Bare, oily hands will squeeze these pliers with up to 300 N a side, centred 80 mm behind the pivot. Design the soft cover for the steel handle. It must not slip, turn or come off.

All positions are from the pivot axis and the tool's centre line. The handle is a smooth, rounded bar, about 6.6 mm thick, but thickening towards the pivot to about 7.6 mm at 21 mm back. It is about 6.5 mm wide at 25 mm back and 5 mm wide at 96 mm, and ends at 100.8 mm. It bows outwards: its middle is about 7 mm off the centre line at 25 mm back, 19 mm at 70 mm and 16 mm at 96 mm.

Leave the crimping teeth clear; they end 16 mm back. Stay on your own side of the centre line and within 27 mm of it, within 12 mm total thickness and within 125 mm of the pivot. No electrical insulation is required. Two go on each tool, so 400,000 a year, at a few cents each.

Plasticised PVC is soft, cheap and stands up to oily hands. I mould it straight over the degreased and primed handle. It bonds to the steel, and the bow keeps it from sliding off or turning, so it needs no separate fastening.

The grip follows the handle with a 1.3 mm wall, which makes it 9.2 mm thick and keeps its outer side about 23 mm from the centre line. An even wall also fills and cools evenly.

It starts 21 mm behind the pivot, 5 mm clear of the crimping teeth, with a short collar. The wall thins to about 0.6 mm at the collar's lip, and to about 0.4 mm at the lip's two corners facing the centre line, which are the places most likely to tear. The rear end is closed and tapers to a small rounded point 105 mm back, which leaves 4.2 mm of PVC over the end of the steel.

CAD program (FreeCAD, mm):

```python
"""Grip."""

from math import cos, pi, radians, sin, tan
import FreeCAD as App
import Part
from FreeCAD import Vector

FACE = 4  # half of the head's thickness
CRIMP_GAP = 0.8  # each side of the centre line
CRIMP_END = -16
FLARE, FLARE_END = 17, -30  # the inner face turns away behind the teeth
DRAFT = 3
GRIP_WALL = 1.3
NECK_ROWS = [(0, 3.2, 6.4, 7, 5), (-7, 2.9, 5.7, 6, 4.5), (-14, 3.1, 4.3, 4.9, 4), (-19.5, 4.5, 3.1, 4, 3.5)]
BOW_ROWS = [  # the steel inside the grip
    (-25, 7.2, 3.3, 3.3, 3.2),
    (-32, 10.6, 3.3, 3.3, 2.8),
    (-40, 14, 3.2, 3.3, 2.6),
    (-50, 16.9, 3.1, 3.3, 2.6),
    (-60, 18.4, 3, 3.3, 2.6),
    (-70, 19, 2.9, 3.3, 2.6),
    (-80, 18.1, 2.8, 3.3, 2.6),
    (-89, 16.7, 2.6, 3.3, 2.6),
    (-96, 15.9, 2.5, 3.2, 2.6),
]
END_ROWS = [(-99, 15.7, 2.2, 2.9, 2.6), (-100.4, 15.6, 1.5, 1.8, 2.3), (-100.8, 15.6, 0.6, 0.7, 2)]
COLLAR_ROWS = [(-21, 5.6, 3.9, 4.4, 3.6), (-22.2, 6, 4.4, 4.6, 3.5)]
DRIP_ROWS = [(-99.8, 15.7, 3.5, 4.2, 2.6), (-102, 15.5, 2.5, 2.9, 2.3), (-103.6, 15.4, 1.7, 1.8, 2), (-104.7, 15.4, 1.1, 1.1, 2), (-105, 15.4, 0.4, 0.4, 2)]
GRIP_ROWS = COLLAR_ROWS + [(x, y, w + GRIP_WALL, h + GRIP_WALL, n) for x, y, w, h, n in BOW_ROWS] + DRIP_ROWS


def spline(points, tangents):
    """A cubic spline through the points, one unit of parameter apart, with the exact end tangents."""
    last = len(points) - 1
    poles = [points[0], points[0] + tangents[0] / 3, *points[1:-1], points[-1] - tangents[1] / 3, points[-1]]
    for _ in range(40):  # the inner poles settle until the curve meets every point
        for k in range(2, last + 1):
            before, after = 3 if k == 2 else 2, 3 if k == last else 2
            poles[k] = (points[k - 1] * 12 - poles[k - 1] * before - poles[k + 1] * after) / (12 - before - after)
    curve = Part.BSplineCurve()
    curve.buildFromPolesMultsKnots(poles, [4] + [1] * (last - 1) + [4], [float(k) for k in range(last + 1)], False, 3)
    return curve.toShape()


def section(x, middle, wide, high, fullness):
    """A rounded section across X, which leans in by the draft on both sides of the parting plane."""
    lean, points = tan(radians(DRAFT)), []
    for t in (k * pi / 12 for k in range(13)):
        r = (abs(cos(t)) ** fullness + abs(sin(t)) ** fullness) ** (-1 / fullness)
        z = high * r * sin(t)
        points.append(Vector(x, middle + (wide - lean * z) * r * cos(t), z))
    tangents = [Vector(0, -lean, way) * (high * pi / 12) for way in (1, -1)]
    arch = spline(points, tangents)
    return Part.Wire([arch, arch.mirror(Vector(0, 0, 0), Vector(0, 0, 1))])


def flowing(rows):
    """A solid lofted through the rows, with the corners between them rounded off."""
    for _ in range(2):
        between = [[u + t * (v - u) for u, v in zip(a, b)] for a, b in zip(rows, rows[1:]) for t in (0.25, 0.75)]
        rows = [rows[0], *between[1:-1], rows[-1]]
    return Part.makeLoft([section(*row) for row in rows], True, False, False, 8)


def flare(x):
    """The y of the neck's inner face behind the crimping teeth."""
    return CRIMP_GAP + (CRIMP_END - x) * tan(radians(FLARE))


def handle():
    """The steel behind the crimping teeth, with its machined inner face."""
    far, end = 30, DRIP_ROWS[-1][0]
    outline = [(CRIMP_END, CRIMP_GAP), (CRIMP_END, far), (end, far), (end, flare(FLARE_END)), (FLARE_END, flare(FLARE_END))]
    corners = [Vector(x, y, -FACE) for x, y in outline]
    limits = Part.Face(Part.makePolygon(corners + corners[:1])).extrude(Vector(0, 0, 2 * FACE))
    return flowing(NECK_ROWS + BOW_ROWS + END_ROWS).common(limits)


result = flowing(GRIP_ROWS).cut(handle())
Part.show(result)
```
